This plate closes the back of a ram housing on a gantry carriage and takes the ram's lower stops. 120 a year.

From the ram's axis (x) and the carriage's top (z):

- Side walls: inner faces at x = -76 and 116, height 416. Their M8 screws come at z = 30, 180, 325, 8 mm dowels at 110, 235.
- Two stop lugs in front, at x = ±60.5, z = 335 to 380, with M8 threads at z = 345, 369. Each takes 5.5 kN down, 43 mm ahead of the plate.
- Two gussets behind, at x = -62 and 102, with M8 threads at z = 80, 270.
- M12 x 1 sensors at (25, 50), (0, 190), (25, 330).
- Distributor behind: M4 screws at x = -33, z = 208, 362.
- Four oil lines enter at x = 82, z = 150 to 180.
- Rack mesh to be seen at (62, 275), flags near x = 0.
- Upright M8 cap screws at x = -40 and 0, centres 4.5 mm ahead of the plate, need a key from above.

The stops set the strength. Each lug is 45 mm high and tips about its lower edge, so its upper screw sees 5,500 x 43 x 34 / (34² + 10²) = 6.4 kN. M8 carries that, and 20 mm of S235 gives the counterbored heads a firm seat. The same thickness takes M8 threads and dowels in both side edges.

The blank is laser-cut and milled all over, 192 x 416 mm, to fit between the walls.

Two slots open it. One, 220 x 34 mm at x = 72, lets the oil lines in and shows the mesh. It ends 27 mm from the right edge, beyond the 17 mm threads there. The other, 100 x 70 mm, shows the flags.

The cap screws' heads reach 2 mm under the plate, so a notch 58 wide and 45 high at the bottom lets the key in. The sensors screw straight into the plate.

CAD program (FreeCAD, mm):

```python
"""Rear plate: x from the ram's axis, y up from the carriage's top (the brief's z), z forward from the plate's rear face."""

import FreeCAD as App
import Part
from FreeCAD import Vector

UP = Vector(0, 0, 1)
DOWN = Vector(0, 0, -1)
LEFT = Vector(-1, 0, 0)
RIGHT = Vector(1, 0, 0)
BOTH = (-1, 1)
PITCH = {3: 0.5, 4: 0.7, 6: 1, 8: 1.25, 10: 1.5, 12: 1, 16: 2}  # M12 is the sensors' fine thread
CLEARANCE = {3: 3.4, 4: 4.5, 6: 6.6, 8: 9, 10: 11}
COUNTERBORE = {3: (6, 3), 6: (11, 7), 8: (15, 9), 10: (18, 11)}  # diameter, depth
LEAD_IN = 0.5
BLOCK_H = 45
BEAM_RISE = 965
PAD_T = 5.5
Z_RANGE = (-20, 700)
SADDLE_T = 24.5
INSIDE_R = 9
X_BLOCK_X = (-20, 217)
PLATE_T, HOUSING_LEFT, HOUSING_W, HOUSING_H = 20, -96, 232, 416
REAR_SCREW_Z, REAR_DOWEL_Z = (30, 180, 325), (110, 235)
REAR_WINDOWS = ((72, 215, 220, 34), (-12, 120, 100, 70))  # x, z, length, width: for the oil lines, and to see mesh and flags
REAR_NOTCH = (58, 45)  # width, height: lets a key reach the upright cap screws
GUSSET_X = (-62, 102)
GUSSET_SCREW_Z = (80, 270)
STOP_LUG_H = 45
STOP_X = 60.5
RAM_L = 1510
FLANGE_T = 19.5
UPPER_STOP = (49, 110, 35)
Z_BUFFER_L = 35
SENSOR_D = 12
Z_SENSORS = [(25, 330), (25, 50), (0, 190)]
BOX_AT = (-33, 285)
BOX_L = 170

RAM_FOOT = FLANGE_T
BEAM_TOP = RAM_FOOT + BEAM_RISE
SADDLE_TOP = BEAM_TOP + PAD_T + BLOCK_H + SADDLE_T
HOUSING_RIGHT = HOUSING_LEFT + HOUSING_W
STOP_LUG_TOP = RAM_FOOT + RAM_L - UPPER_STOP[2] - Z_BUFFER_L + Z_RANGE[0] - SADDLE_TOP
STOP_LUG_SCREW_Z = (-11, 10 - STOP_LUG_H)


def drill(plate, table):
    for kind, d, way, mouths, depth, blind in table.values():
        for mouth in mouths:
            at = Vector(*mouth)
            if kind == "counterbored":
                bore_d, bore_depth = COUNTERBORE[d]
                plate = plate.cut(Part.makeCylinder(CLEARANCE[d] / 2, depth, at, way))
                plate = plate.cut(Part.makeCylinder(bore_d / 2, bore_depth, at, way))
            else:
                plate = plate.cut(Part.makeCylinder(d / 2, depth, at, way))
            if kind == "reamed":
                plate = plate.cut(Part.makeCone(d / 2 + LEAD_IN, d / 2, LEAD_IN, at, way))
            if blind:
                core = round(d - (PITCH[d] if kind == "tapped" else 0.2) + 0.01, 1)
                beyond = 3 * PITCH[d] if kind == "tapped" else 0.5
                plate = plate.cut(Part.makeCylinder(core / 2, depth + beyond, at, way))
    return plate


# kind, the screw's or the pin's diameter, way, their mouths, depth, blind
REAR_HOLES = {
    "gussets": ("counterbored", 8, DOWN, [(x, z, PLATE_T) for x in GUSSET_X for z in GUSSET_SCREW_Z], PLATE_T, False),
    "sensors": ("tapped", SENSOR_D, DOWN, [(x, z, PLATE_T) for x, z in Z_SENSORS], PLATE_T, False),
    "lugs": ("counterbored", 8, UP, [(s * STOP_X, STOP_LUG_TOP + z, 0) for s in BOTH for z in STOP_LUG_SCREW_Z], PLATE_T, False),
    "box": ("tapped", 4, UP, [(BOX_AT[0], BOX_AT[1] + s * (BOX_L / 2 - 8), 0) for s in BOTH], 12, True),
    "left": ("tapped", 8, RIGHT, [(HOUSING_LEFT + PLATE_T, z, PLATE_T / 2) for z in REAR_SCREW_Z], 17, True),
    "right": ("tapped", 8, LEFT, [(HOUSING_RIGHT - PLATE_T, z, PLATE_T / 2) for z in REAR_SCREW_Z], 17, True),
    "left dowels": ("reamed", 8, RIGHT, [(HOUSING_LEFT + PLATE_T, z, PLATE_T / 2) for z in REAR_DOWEL_Z], 12, True),
    "right dowels": ("reamed", 8, LEFT, [(HOUSING_RIGHT - PLATE_T, z, PLATE_T / 2) for z in REAR_DOWEL_Z], 12, True)}


def window(x, y, length, width):
    r = width / 2
    s = length / 2 - r
    a, b = Vector(x + r, y - s, 0), Vector(x + r, y + s, 0)
    c, d = Vector(x - r, y + s, 0), Vector(x - r, y - s, 0)
    outline = Part.Wire([
        Part.LineSegment(a, b).toShape(),
        Part.Arc(b, Vector(x, y + s + r, 0), c).toShape(),
        Part.LineSegment(c, d).toShape(),
        Part.Arc(d, Vector(x, y - s - r, 0), a).toShape()])
    return Part.Face(outline).extrude(Vector(0, 0, PLATE_T))


def rear_notch():
    width, height = REAR_NOTCH
    notch = Part.makeBox(width, 2 * height, PLATE_T, Vector(X_BLOCK_X[0] - width / 2, -height, 0))
    upright = [e for e in notch.Edges if e.BoundBox.ZLength > PLATE_T / 2]
    return notch.makeFillet(INSIDE_R, upright)


piece = Part.makeBox(HOUSING_W - 2 * PLATE_T, HOUSING_H, PLATE_T, Vector(HOUSING_LEFT + PLATE_T, 0, 0))
piece = piece.cut(rear_notch())
for x, y, length, width in REAR_WINDOWS:
    piece = piece.cut(window(x, y, length, width))
piece = drill(piece, REAR_HOLES)

result = piece.removeSplitter()
Part.show(result)
```
